Where a beam leaves a drone's body, the removable dome has a notch 38 mm wide, centred over the beam. The notch's upper edge stands 4.5 mm above a flat aluminium plate, 32 mm wide, on top of the beam. Close that slot against light rain, from -10 to 40 °C, each time the dome is put back. Up to two leads, 2.4 mm thick at most, lie on the plate and pass through the slot 13 mm to each side of its middle. The dome's wall is curved: across the notch it lies between 147.1 and 149.4 mm from the body's centre. An eye nut stands on the plate from 151.5 mm outward. We need 120 a year.

Soft closed-cell EPDM foam suits a slot that opens at every service and has leads in it. Open-cell foam would soak up the rain and pass it on. The strip is 6 mm high in a 4.5 mm slot, so the dome squeezes it by 1.5 mm, a quarter of its height, and it springs back when the dome comes off.

It is as long as the notch, 38 mm, and so stands 3 mm past the plate at each end. Its 8 mm thickness, set from 143 to 151 mm out, covers the whole band in which the curved wall comes down, and ends just short of the eye nut.

Notches in the underside, each as wide and deep as its lead is thick and with a round top, sit over the leads. Without them the foam would ride up on each lead and leave a gap beside it.

Each beam has its own strip, with a notch only where a lead lies. The beam under the parachute launcher carries one lead of 2.4 mm and one of 1.5 mm, and the beam under the mast a single one of 2.4 mm, so the 120 a year are 60 of each. Two 2.4 mm notches in every strip would let rain in: the dome lowers the roof of an empty notch by 1.5 mm at most, which leaves a hole 2.4 mm wide and at least 0.9 mm high, and the 1.5 mm lead would have a gap beside it. The launcher's strip is glued down with its larger notch over the thicker lead. In the program, BEAM picks which of the two strips is built.

The outline is flat, so it is cut from sheet without a mould, and glued to the plate.

The part in build123d (millimetres):

```python
"""Dome seal. Lies flat; it stands on a beam with its notches down, over the leads."""

from build123d import *

BEAM_NOTCH_W = 38
SEAL_T = 8
SEAL_H = 6
SEAL_LEAD_Y = 13
SEAL_LEADS = {"launcher": [(SEAL_LEAD_Y, 2.4), (-SEAL_LEAD_Y, 1.5)], "mast": [(-SEAL_LEAD_Y, 2.4)]}  # place and thickness of each beam's leads
BEAM = "launcher"  # the beam whose strip is built: "launcher" or "mast"

with BuildPart() as seal:
    with BuildSketch():
        Rectangle(BEAM_NOTCH_W, SEAL_H, align=(Align.CENTER, Align.MIN))
        for place, lead_d in SEAL_LEADS[BEAM]:
            with Locations((place, 0)):
                SlotCenterToCenter(lead_d, lead_d, rotation=90, mode=Mode.SUBTRACT)
    extrude(amount=SEAL_T)

result = seal.part
```
